- Job: keeps a 20 kg battery from sliding backward out of its tray in a self-driving robot, and comes off when the battery is changed.
- Datum: the tray's underside, the battery's centreline and the battery's rear face.
- Tray: two upright tabs, 9 to 35 mm up, with M5 threads 142 mm each side of the centreline and 22 mm up. Their rear faces lie 2 mm behind the battery.
- Battery: 250 mm wide. The lowest plug on its rear face starts 46 mm up.
- A 3 mm sponge pad goes between battery and part.
- Behind the middle, live charging terminals start 19 mm from the battery.
- Load: acceleration of 1.64 m/s² on a 1:12 ramp, 49 N in all.
- Dry, indoors. 150 a year.

The part has to span 284 mm between two threads, carry 49 N and stay thin, because live terminals stand behind it. A flat strip of 3 mm mild steel does this with no bends. It is laser cut and powder coated.

It is 26 mm high, the same as the tabs, so its top edge at 35 mm stays 11 mm under the lowest plug. At 300 mm long it leaves 8 mm beyond each hole centre.

With all 49 N at mid-span the moment is 49 × 284 / 4 = 3.5 N m. On a section of 26 × 3² / 6 = 39 mm³ that is 89 MPa, and the strip flexes by 1.9 mm. The pad is squeezed from 3 mm to 2, so it pushes too, even at rest. It can bow the middle by about 1 mm, as it is slack there by then, and that bow costs another 38 MPa. Together they make at most 127 MPa, well under the steel's 235 MPa, and 2.9 mm. The rear face of the straight strip lies 5 mm behind the battery, 14 mm from the terminals. That leaves 13 mm at rest and 11 mm under the full load.

The 6 mm holes give each M5 screw 0.5 mm of play a side for the bent tabs' scatter. The corners are rounded to 3 mm for the hands that remove it.

The part in build123d (millimetres):

```python
"""Battery bar, drawn flat: its height lies along x, its length along y.

The origin is the middle of its front face, 22 mm above the tray's underside and 2 mm behind the battery; z points backward.
"""

from build123d import *

DECK_T = 3
TRAY_H = 35
TAB_SCREW = 142
BAR_UP = (9, TRAY_H)
CLEAR = {3: 3.4, 4: 4.5, 5: 5.5, 6: 6.6, 8: 9, 12: 13}
LOW = (Align.CENTER, Align.CENTER, Align.MIN)
CUT = Mode.SUBTRACT


def above(spots, z):
    return [Pos(x, y, z) for x, y in spots]


def rod(d, z0, z1, spots=((0, 0),), mode=Mode.ADD):
    with Locations(*above(spots, z0)):
        Cylinder(d / 2, z1 - z0, align=LOW, mode=mode)


def bore(d, z0, z1, spots=((0, 0),)):
    rod(d, z0, z1, spots, CUT)


with BuildPart() as part:
    with BuildSketch():
        RectangleRounded(BAR_UP[1] - BAR_UP[0], 2 * TAB_SCREW + 16, 3)
    extrude(amount=DECK_T)
    bore(CLEAR[5] + 0.5, 0, DECK_T, [(0, -TAB_SCREW), (0, TAB_SCREW)])

result = part.part
```
